- The outward half of a toy robot's hollow left thigh; the other half meets it at x = 0.
- Datum: hip axis in the leg's middle plane; x outward, y back, z up.
- Hip: a crank's end face lies at x = 0 on the axis, with a pilot hole for a 2.3 mm screw driven from outside.
- Knee: 3 mm steel pin along x at z = −53. The boot leaves a round space there of radius 14.8, out to x = 10.55 and back to y = 6.5, and its cheek outside that has radius 9.
- The thigh swings 14° each way from upright, at the hip and in the boot alike.
- A link swings inside, 10.5 mm behind hip and knee; its eyes reach x = 3.
- Two 0.9 mm leads pass from knee to hip.
- A cover panel sits at x = 13.8. Its 2.45 mm pegs are at y −2, z −9 and −29, and a 5 mm post is at y −2, z −21.5.
- Load: half of a 67 N pull at the knee.
- 100,000 a year.

This is a shell first and a bearing second. ABS with a 2 mm wall gives a good skin, and a two-plate mould forms everything, because all bosses, holes and notches run along x.

The lower end narrows to a knuckle of radius 14.5 and half width 10.3, which turns inside the boot with about 0.3 mm to spare. A hub in it carries the knee pin in a 3.3 mm bore. Half the pull, 33.5 N over 3 × 10 mm, presses with about 1.1 MPa.

At the hip a sleeve bears on the crank's end, and the screw's head sits on a 1.6 mm floor within it. The panel, on its flat seat, covers this screw.

Two bosses reach 1 mm past the joint into the inner half, so they locate it as well as take its screws. Notches at the joint clear the link and the leads. Their sides lean 3° where mould steel shuts on steel.

CAD program (CadQuery, mm):

```python
"""Left thigh outer."""

import math
import cadquery as cq

WALL = 2.0
DRAFT = 0.7
SHUT_OFF = 3  # the lean of a notch whose steel shuts on the cavity
FAR = 45  # a height that clears every shell
OUT = (1, 0, 0)
PIN_DRAFT, PILOT_DEEP = 0.55, 19  # of core pins
PILOT_D, CLEAR_D, BOSS_D, RECESS_D, WELL_D = 1.9, 2.6, 4.8, 4.9, 7.4
SPIGOT, SEAT = 1.0, 1.6  # a boss enters its well by SPIGOT; the screw's head bears on a floor of SEAT
THIGH = 53
STRIDE = 14
THIGH_ROWS = ((-56, 13, -16.5, 16.5, 4.4, 4.4), (-42, 13.5, -17, 17, 4.2, 4.2), (-24, 13.5, -18, 17.5, 3.8, 4), (-9, 13.5, -16, 17.5, 3.1, 3.8),
              (2, 13.5, -12.5, 16, 2.6, 3.4), (8, 11.5, -9, 13, 2.5, 3.2), (11, 8, -5.5, 8, 2.4, 2.8), (12, 4, -3, 4, 2.2, 2.2))
PEG_D = 2.4
LINK_BOSS_D = 7.2
LINK_EYE = 6
THIGH_TOP, KNUCKLE_R, KNUCKLE_HALF, CHEEK_R = 11.6, 14.5, 10.3, 9
LEG_PIN_D = 3
PANEL, PANEL_X, PANEL_Y = ((0, -4, 7.5), (0, -31, 7)), 13.8, -2
THIGH_SCREWS, PANEL_PEGS = ((-8, -14), (-7, -33)), (-9, -29)
PANEL_SCREW = (PANEL_Y, -21.5)
KNEE = (0, -THIGH)


def sin(degrees):
    return math.sin(math.radians(degrees))


def cos(degrees):
    return math.cos(math.radians(degrees))


def belt(circles, height):
    """The wire that runs anticlockwise round circles (y, z, radius) at x = height; a radius of 0 is a corner."""
    runs = []
    for (u0, v0, r0), (u1, v1, r1) in zip(circles, [*circles[1:], circles[0]]):
        runs.append(math.atan2(v1 - v0, u1 - u0) - math.acos((r0 - r1) / math.hypot(u1 - u0, v1 - v0)))
    wire = cq.Workplane("YZ", origin=(height, 0, 0))
    for k, (u, v, r) in enumerate(circles):
        come, go = runs[k - 1], runs[k]
        turn = (go - come) % math.tau
        start, middle, end = ((u + r * math.cos(a), v + r * math.sin(a)) for a in (come, come + turn / 2, go))
        wire = wire.lineTo(*start) if k else wire.moveTo(*start)
        if r:
            wire = wire.threePointArc(middle, end)
    return wire.close().val()


def hull(*circles):
    """An outline round circles, listed anticlockwise. An outline gives its circles for any offset."""
    return lambda grow: [(u, v, r + grow) for u, v, r in circles]


def polygon(*corners):
    """An outline through corners (y, z) or, where convex, (y, z, radius), listed anticlockwise."""
    def circles(grow):
        found = []
        for k, corner in enumerate(corners):
            before, here, after = (cq.Vector(c[0], c[1]) for c in (corners[k - 1], corner, corners[(k + 1) % len(corners)]))
            come, go = (here - before).normalized(), (after - here).normalized()
            outward = cq.Vector(come.y + go.y, -come.x - go.x) * (1 / (1 + come.dot(go)))
            radius = max(corner[2] + grow, 0.2) if corner[2:] and corner[2] else 0
            centre = here + outward * (grow - radius)
            found.append((centre.x, centre.y, radius))
        return found
    return circles


def rect(u0, u1, v0, v1, radius=0):
    return polygon((u0, v0, radius), (u1, v0, radius), (u1, v1, radius), (u0, v1, radius))


def prism(outline, h0, h1, draft=DRAFT, grow=0.0, true_at=None):
    """An outline drawn along x. It has its size at h0 (or true_at) and narrows toward h1; a negative draft widens it."""
    slope = math.tan(math.radians(draft)) * math.copysign(1, h1 - h0)
    true_at = h0 if true_at is None else true_at
    wires = [belt(outline(grow - slope * (h - true_at)), h) for h in (h0, h1)]
    return cq.Workplane(obj=cq.Solid.makeLoft(wires, True))


def post(at, d, h0, h1, draft=DRAFT):
    """A round post along x, d across at h0, narrowing toward h1; a negative draft widens it."""
    top = d / 2 - (h1 - h0) * math.tan(math.radians(draft))
    return cq.Workplane(obj=cq.Solid.makeCone(d / 2, top, h1 - h0, cq.Vector(h0, *at), cq.Vector(OUT)))


def hole(at, d, h0, h1):
    return cq.Workplane("YZ", origin=(h0, *at)).circle(d / 2).extrude(h1 - h0)


def lead_in(at, d, level, size=0.3):
    """The chamfer of a hole whose mouth lies at level."""
    return post(at, d + 2 * size + 0.1, level - 0.05, level + size + 0.1, 45)


def bore_of(at, d, mouth, floor):
    """The hole that a core pin leaves: d across behind its lead-in, a little narrower at its floor."""
    return post(at, d, mouth - 0.1, floor, PIN_DRAFT).union(lead_in(at, d, mouth))


def boss(at, top, d=BOSS_D, bore=PILOT_D, deep=PILOT_DEEP):
    """A hollow boss that stands on a shell's wall and ends at the height top."""
    return post(at, d, top, FAR, -DRAFT).cut(bore_of(at, bore, top, top + deep))


def well(at, top, d=WELL_D):
    """The sleeve round a screw's recess; here its end bears on the hip crank's end."""
    return post(at, d, top, FAR, -DRAFT)


def recess(at, top):
    """What is hollow in a well: the screw's hole, and the recess for its head."""
    return hole(at, CLEAR_D, top - 1, top + 4).union(post(at, RECESS_D, top + SEAT, FAR, -DRAFT))


def behind():
    """All that lies behind the parting plane."""
    return cq.Workplane("XY").box(FAR, 600, 600).translate((-FAR / 2, 0, 0))


def eased(rows, step):
    """Rows at even steps, on curves that pass through the given ones and never overshoot them."""
    gaps = [math.hypot(b[0] - a[0], max(abs(v - u) for u, v in zip(a[1:4], b[1:4]))) for a, b in zip(rows, rows[1:])]
    rates = [[(v - u) / h for u, v in zip(a, b)] for a, b, h in zip(rows, rows[1:], gaps)]
    slopes = [rates[0], *([2 * p * q / (p + q) if p * q > 0 else 0 for p, q in zip(a, b)] for a, b in zip(rates, rates[1:])), rates[-1]]
    found, count = [], round(sum(gaps) / step)
    for i in range(count + 1):
        s, k = i * sum(gaps) / count, 0
        while k < len(gaps) - 1 and s > gaps[k]:
            s, k = s - gaps[k], k + 1
        t, h = s / gaps[k], gaps[k]
        found.append([(1 + 2 * t) * (1 - t) ** 2 * a + t * (1 - t) ** 2 * h * p + t * t * (3 - 2 * t) * b + t * t * (t - 1) * h * q
                      for a, b, p, q in zip(rows[k], rows[k + 1], slopes[k], slopes[k + 1])])
    return found


def arch(row, spans=16):
    """Points on the outer half of a row. Its flanks lean in from the parting, for draft."""
    z, half, front, back, full_front, full_back = row
    points, lean = [], 2 * sin(DRAFT)
    for k in range(spans + 1):
        turn = 180 * (k / spans - 0.5)
        full, deep = (full_back, back) if sin(turn) > 0 else (full_front, -front)
        reach = (abs(cos(turn)) ** full + abs(sin(turn)) ** full) ** (-1 / full)
        x, y = half * reach * cos(turn), deep * reach * sin(turn)
        points.append(cq.Vector(x, y * (1 - lean * abs(x) / deep), z))
    return points


def form(rows, inset=0.0, step=3.0):
    """Half of a smooth body through rows, inset under its skin. It reaches a little past its parting."""
    grid, wires, way = [arch(row) for row in eased(rows, step)], [], cq.Vector(OUT)
    for i, ring in enumerate(grid):
        below, above, last = grid[max(i - 1, 0)], grid[min(i + 1, len(grid) - 1)], len(ring) - 1
        across = [way, *(ring[k + 1] - ring[k - 1] for k in range(1, last)), way * -1]
        points = [p - t.cross(a - b).normalized() * inset for p, t, a, b in zip(ring, across, above, below)]
        if i in (0, len(grid) - 1):
            level = sum(p.z for p in points) / len(points)
            points = [cq.Vector(p.x, p.y, level) for p in points]
        past = way * -(1 + inset / 4)
        curve = cq.Edge.makeSpline([points[0] + past, *points, points[-1] + past], parameters=[-0.4, *range(last + 1), last + 0.4])
        wires.append(cq.Wire.assembleEdges([curve, cq.Edge.makeLine(curve.endPoint(), curve.startPoint())]))
    return cq.Workplane(obj=cq.Solid.makeLoft(wires))


def within(outline, inset):
    """The drafted prism that trims a body to an outline."""
    return prism(outline, -3, FAR, grow=-inset, true_at=0)


def thigh_body(inset):
    side = polygon((-25, 2.5 - THIGH), (-4, 2.5 - THIGH), (3, 11 - THIGH), (25, 11 - THIGH), (25, THIGH_TOP), (-25, THIGH_TOP))
    wedge = polygon((-25, -20 - THIGH), (-1.5, -20 - THIGH), (6, -THIGH, 5), (2, 20 - THIGH), (-25, 20 - THIGH))
    upper = form(THIGH_ROWS, inset).intersect(within(side, inset)).cut(post(KNEE, 2 * (CHEEK_R + 0.4 + inset), -3, FAR, -DRAFT))
    # the flat seat of the panel
    seat = prism(hull(*((y + PANEL_Y, z, r) for y, z, r in PANEL)), PANEL_X - inset, 7, -25, 0.2 - inset * 0.64)
    knuckle = post(KNEE, 2 * (KNUCKLE_R - inset), -2.5, KNUCKLE_HALF - inset).intersect(within(wedge, inset))
    return upper.union(seat).union(knuckle)


def thigh_notches():
    """Ways for the link at hip and knee, and for the wires. The window's edges at the hip stand 0.9 back."""
    edge = [(y, (y * sin(STRIDE) + LINK_BOSS_D / 2) / cos(STRIDE)) for y in (6.3, 25)]
    window = polygon(*((y, -z) for y, z in edge), *reversed(edge))
    return [prism(window, -1, LINK_EYE / 2 + 0.3, SHUT_OFF, 0.9, true_at=0),
            prism(rect(6.3, 14.5, 7 - THIGH, 16 - THIGH), -1, 2.2, SHUT_OFF, true_at=2.2),
            prism(rect(-7, -1.5, -17 - THIGH, -9 - THIGH, 1), -1, 2.5, SHUT_OFF, true_at=2.5)]


def knee_hub():
    return post(KNEE, 5.6, 0, FAR, -DRAFT)


def knee_bore():
    return bore_of(KNEE, LEG_PIN_D + 0.3, 0, KNUCKLE_HALF + 1)


def make_left_thigh_outer():
    shell = thigh_body(0).cut(behind()).cut(thigh_body(WALL))

    # the hub, well and bosses end under the middle of the wall
    standing = knee_hub().union(well((0, 0), 0))
    for at in THIGH_SCREWS:
        standing = standing.union(boss(at, -SPIGOT))
    shell = shell.union(standing.intersect(thigh_body(WALL / 2).union(behind())))

    for notch in thigh_notches():
        shell = shell.cut(notch)
    shell = shell.cut(recess((0, 0), 0)).cut(knee_bore())
    for z in PANEL_PEGS:
        shell = shell.cut(hole((PANEL_Y, z), PEG_D + 0.25, 9, FAR))
    return shell.cut(hole(PANEL_SCREW, BOSS_D + 0.5, 9, FAR))


result = make_left_thigh_outer()
```
